Each link of a robot arm has a toothed belt that needs tensioning by an idler pressed on its back. You are designing the stud that carries the idler and sets its position. There are two per robot, so 800 a year.

Heights are from the link's floor, 4 mm thick, which offers one M2.5 thread. The idler is a 688 ball bearing, 8 × 16 × 5 mm. The belt is 6 mm wide and runs from 3.5 to 9.5 mm. The idler has to shift 4 mm across the belt to take up about 3 mm of length.

The adjuster works from straight above, through a Ø17.5 opening. Nothing may stand higher than 13.5 mm. The belt pushes sideways with up to about 150 N.

Turning the stud about an off-centre screw gives the shift without a slide. The hole, Ø2.6, lies 2 mm off the axis, so half a turn moves the idler 4 mm. It leaves 0.7 mm of wall on the thin side, and only 0.4 mm at the foot's chamfered edge, which is why I use stainless 303 and not aluminium.

The shank is Ø7.97, with 0.03 mm of play for the retaining compound that fixes the bearing. The bearing sits against the underside of the head, from 4 to 9 mm, and its middle at 6.5 mm matches the belt's.

The head is Ø10 and 1.5 mm thick, with a hexagon 9 mm across flats milled on it for a spanner. At 10.5 mm in all, a button-head screw still fits under 13.5 mm.

One weak spot remains. With the idler in mid-range, 150 N × 2 mm = 0.3 N·m tries to turn the stud, and only the clamping friction of one M2.5 screw resists. That is to be tested.

CAD program (OpenSCAD, mm):

```openscad
// Eccentric.

$fn = 96;
eps = 0.01;

LEAD_IN = 0.3;
IDLER_THROW = 2;
IDLER_SEAT = 4;
ECCENTRIC_HEAD = 10;
ECCENTRIC_H = 10.5;
ECCENTRIC_FLATS = 9;
IDLER_PLAY = 0.03;  // for the retaining compound that keeps the bearings up against the eccentric's head
B688 = [8, 16, 5];  // bore, outside diameter, width
SCREW_HOLE = 2.6;

shoulder = IDLER_SEAT + B688[2];

// The turned contour, its outside corners chamfered.
module contour() {
    seat = (B688[0] - IDLER_PLAY) / 2;
    head = ECCENTRIC_HEAD / 2;
    polygon([
        [0, 0],
        [seat - LEAD_IN, 0],
        [seat, LEAD_IN],
        [seat, shoulder],
        [head - LEAD_IN, shoulder],
        [head, shoulder + LEAD_IN],
        [head, ECCENTRIC_H - LEAD_IN],
        [head - LEAD_IN, ECCENTRIC_H],
        [0, ECCENTRIC_H]
    ]);
}

module eccentric_hexagon() {
    circle(r = ECCENTRIC_FLATS / 2 / cos(30), $fn = 6);
}

module eccentric() {
    difference() {
        rotate_extrude() contour();

        // flats of the head
        translate([0, 0, shoulder - eps])
            linear_extrude(ECCENTRIC_H - shoulder + 2 * eps)
                difference() {
                    circle(r = ECCENTRIC_HEAD);
                    eccentric_hexagon();
                }

        // screw
        translate([IDLER_THROW, 0, -eps])
            cylinder(d = SCREW_HOLE, h = ECCENTRIC_H + 2 * eps);
    }
}

eccentric();
```
